- Twenty a year are needed of this carrier for two circuit boards, in the dry hull of an underwater glider.
- It spans two facing plates 252 mm apart. Each takes two M4 screws, 45 mm either side of the hull axis and 32 mm above it.
- Boards: 120 mm across the hull, 100 mm along it, centred 54 mm ahead of and behind the middle. Their holes are 108 x 88 mm apart.
- They stand on clinched M3 standoffs 10 mm long, with a 4.2 mm shank; the boards' undersides lie 26 mm above the axis.
- Below: a battery whose top is level with the axis, and a 10 mm tie rod on the axis.
- Around: hull ribs of 190 mm bore.
- Load: cable plugs pressed in from above by hand, about 50 N.

Plugging in a cable is the worst this part sees. A flat 2 mm sheet, 140 mm wide, would sag about 2.6 mm under 50 N at mid-span and flex the boards. Folding up 12 mm sides brings that down to about 0.14 mm, so the tray is a shallow box rather than a thicker plate.

It is laser-cut from 5052-H32, which takes a 2 mm inside bend in 2 mm sheet without cracking, and folded up on four sides. The ends rise 24 mm, because the plates' screws lie 16 mm above the tray's underside and need room for a nut. Each corner has an 8 mm square cut out, so the four folds never meet and need no welding.

Eight 4.2 mm holes take the clinched standoffs. The boards end up 8 mm apart. The underside clears the battery by 16 mm.

The part in CadQuery (millimetres):

```python
"""Tray. Lies flat on XY, with Y along the hull and pointing ahead. The origin is the middle of its underside, 16 mm above the hull axis."""

import cadquery as cq

CLEAR = {3: 3.4, 4: 4.5, 5: 5.5, 6: 6.6, 10: 11}


def paired(*spots):
    """Each place, and its twin on the other side."""
    return [(side * x, y) for x, y in spots for side in (1, -1)]


def moved(spots, centre):
    return [(x + centre[0], y + centre[1]) for x, y in spots]


CELL_L = 61.5
STICK = 4
PACK_END = 3  # tabs, fuses, insulator and a foam pad at each end
PACK_L = CELL_L * STICK + 2 * PACK_END
TRAY_Y, TRAY_T, TRAY_W, TRAY_END, TRAY_SIDE, TRAY_BEND, TRAY_NOTCH = 16, 2, 140, 24, 12, 2, 8
TRAY_SCREWS = paired((45, TRAY_Y + 16))
STANDOFF_D = 4.2
BOARD_HOLES = paired((54, 44), (54, -44))
BOARDS = (-54, 54)  # power board aft and controller ahead, from the tray's middle

TRAY_STANDOFFS = [(x, y + shift) for shift in BOARDS for x, y in BOARD_HOLES]


def channel(width, height, plane):
    """The sketch of a bent U."""
    half, r, t = width / 2, TRAY_BEND, TRAY_T
    return (
        cq.Workplane(plane)
        .moveTo(-half, height)
        .lineTo(-half, r + t)
        .tangentArcPoint((r + t - half, 0), relative=False)
        .lineTo(half - r - t, 0)
        .tangentArcPoint((half, r + t), relative=False)
        .lineTo(half, height)
        .lineTo(half - t, height)
        .lineTo(half - t, r + t)
        .tangentArcPoint((half - r - t, t), relative=False)
        .lineTo(r + t - half, t)
        .tangentArcPoint((t - half, r + t), relative=False)
        .lineTo(t - half, height)
        .close()
    )


ends = channel(PACK_L, TRAY_END, "YZ").extrude(TRAY_W / 2 - TRAY_NOTCH, both=True)
sides = channel(TRAY_W, TRAY_SIDE, "XZ").extrude(PACK_L / 2 - TRAY_NOTCH, both=True)
standoffs = cq.Workplane("XY").pushPoints(TRAY_STANDOFFS).circle(STANDOFF_D / 2).extrude(TRAY_T)
screws = (
    cq.Workplane("XZ")
    .pushPoints(moved(TRAY_SCREWS, (0, -TRAY_Y)))
    .circle(CLEAR[4] / 2)
    .extrude(PACK_L, both=True)
)

result = ends.union(sides).cut(standoffs).cut(screws)
```
